Where a servo's flat lead leaves the case, the wires need protection from the wall's edges and from sharp bends, and grit must stay out.
1. The lead is three wires side by side, each 1.4 mm across.
2. The case wall is 1.6 mm thick. Its opening is 5.8 mm wide and 2.8 mm high, and is formed by two case pieces that close on each other from above and below. The upper piece is rebated inside, so its wall is only 0.8 mm thick beside the opening and up to 0.5 mm above it.
3. The lead is threaded through before the case is closed.
4. Inside, the edge of a circuit board stands 2.1 mm behind the wall.
5. Outside, at most 6 mm may stand out from the wall.
6. The user bends and tugs the lead by hand, at 0 to 45 °C.
7. Quantity: 50,000 a year.

It has to flex and be squeezed, so I mould it in TPE. The mould parts through the plane of the wires, and a blade on a slide forms their passage.

The neck is 6.1 × 3.1 mm, 0.15 mm over the opening on each side. The closing case squeezes it onto the wires, whose passage is a plain slot of their overall size, 4.2 × 1.4 mm. That closes the gap at the wall and grips the wires, without glue.

A flange of 7.8 × 4.6 mm on each side of the wall keeps the grommet from being pulled out or pushed in. The neck between them is 1.65 mm long for the 1.6 mm wall. Because of the rebate, the upper piece squeezes only the outer 0.8 mm of the neck. The inner flange reaches 0.9 mm above the opening, so it passes the 0.5 mm of thin wall and still bears on 0.4 mm of full wall there; below the opening it bears on its whole 0.9 mm. The inner flange is 0.9 mm thick and stays clear of the board.

Outside, a tapered sleeve 3.6 mm long spreads the bend, with a 0.4 mm blend at its root. With the 1.2 mm flange it stands out 4.8 mm.

CAD program (build123d, mm):

```python
"""Grommet."""

from build123d import *

LENGTH = 40.5
DETAIL_DRAFT = 4
BLEND = 0.15
WIRE_D = 1.4
FLANGE_SIZE, FLANGE_T = (7.8, 4.6), 1.2
SLEEVE_SIZE, SLEEVE_R, SLEEVE_L, SLEEVE_BLEND = (5.8, 3), 1, 3.6, 0.4
NOTCH_SIZE, NECK_SQUEEZE, INNER_FLANGE_T = (5.8, 2.8), 0.15, 0.9  # the closed case squeezes the neck onto the wires
LEAD_IN = 0.3
BAY_SIZE = (37.3, 17.3)  # the case's inside, length and width
LIP_PLAY = 0.05


def grommet_skin():
    """The grommet without its passage, along x from the case's outer wall."""
    wall = (LENGTH - BAY_SIZE[0]) / 2 + LIP_PLAY
    with BuildPart() as skin:
        with BuildSketch(Plane.YZ):
            RectangleRounded(*FLANGE_SIZE, 2 * LEAD_IN)
        extrude(amount=FLANGE_T)
        fillet(skin.edges().group_by(Axis.X)[-1], 2 * BLEND)
        with BuildSketch(Plane.YZ.offset(FLANGE_T)):
            RectangleRounded(*SLEEVE_SIZE, SLEEVE_R)
        extrude(amount=SLEEVE_L, taper=DETAIL_DRAFT / 2)
        fillet(skin.edges().group_by(Axis.X)[-1], BLEND)
        fillet(skin.faces().filter_by(Plane.YZ).sort_by(Axis.X)[1].inner_wires()[0].edges(), SLEEVE_BLEND)
        # Neck in the wall, and the flange behind it
        with BuildSketch(Plane.YZ):
            Rectangle(NOTCH_SIZE[0] + 2 * NECK_SQUEEZE, NOTCH_SIZE[1] + 2 * NECK_SQUEEZE)
        extrude(amount=-wall)
        with BuildSketch(Plane.YZ.offset(-wall)):
            RectangleRounded(*FLANGE_SIZE, 2 * LEAD_IN)
        extrude(amount=-INNER_FLANGE_T)
    return skin.part


def grommet_passage(length):
    """The slot that grips the three wires."""
    with BuildPart() as passage:
        with BuildSketch(Plane.YZ):
            SlotOverall(3 * WIRE_D, WIRE_D)
        extrude(amount=length, both=True)
    return passage.part


with BuildPart() as grommet:
    add(grommet_skin())
    add(grommet_passage(FLANGE_T + SLEEVE_L), mode=Mode.SUBTRACT)

result = grommet.part
```
